The platform of a 2,000 kg lifting cart is a 6 mm steel plate in a welded frame. This part closes the frame's front edge.

- The plate is 1,040 mm wide; the frame is flush with its edges, and the plate is welded on top.
- At each end it meets a side member of rectangular steel tube, 70 mm wide and 50 mm high, cut at 45° and ending in the platform's corner.
- Between the side members the free span is 900 mm.
- A pallet with four feet may set one down at mid-span: 4.9 kN.
- No open ends where water or dirt can collect, and no sharp edges at hand height.
- Painted indoor equipment; 40 platforms a year.

With both side members cut at 45°, a tube of the same 70 x 50 mm outline gives a closed corner: the mitres meet all round, the weld seals them, and no end caps are needed. The outer side is then 1,040 mm long.

What remains is the wall. One pallet foot at mid-span gives 4.9 kN x 0.9 m / 4 = 1.1 kN m, ignoring the plate's help. With a 5 mm wall, the tube's section modulus is 15.4 cm³ and the stress 72 MPa. That leaves room in S355 for a hard set-down and for the welds.

A folded channel would be lighter, but it twists under a load near its edge and leaves an open side. Tube from stock needs only two saw cuts, and its rounded corners are safe to the hand.

The part in build123d (millimetres):

```python
"""Front rim."""

from build123d import *

TOP_W = 1040
RIM_W = 70
RIM_H = 50
RIM_T = 5


def hollow_section(width, height, wall, length):
    with BuildPart() as tube:
        with BuildSketch():
            RectangleRounded(width, height, 1.5 * wall)
            RectangleRounded(width - 2 * wall, height - 2 * wall, 0.5 * wall, mode=Mode.SUBTRACT)
        extrude(amount=length)
    return tube.part


length = TOP_W

with BuildPart() as tube:
    with Locations((0, 0, -length / 2)):
        add(hollow_section(RIM_W, RIM_H, RIM_T, length))
    split(bisect_by=Plane((RIM_W / 2, 0, length / 2), z_dir=(1, 0, -1)))
    split(bisect_by=Plane((RIM_W / 2, 0, -length / 2), z_dir=(1, 0, 1)))

result = tube.part
```
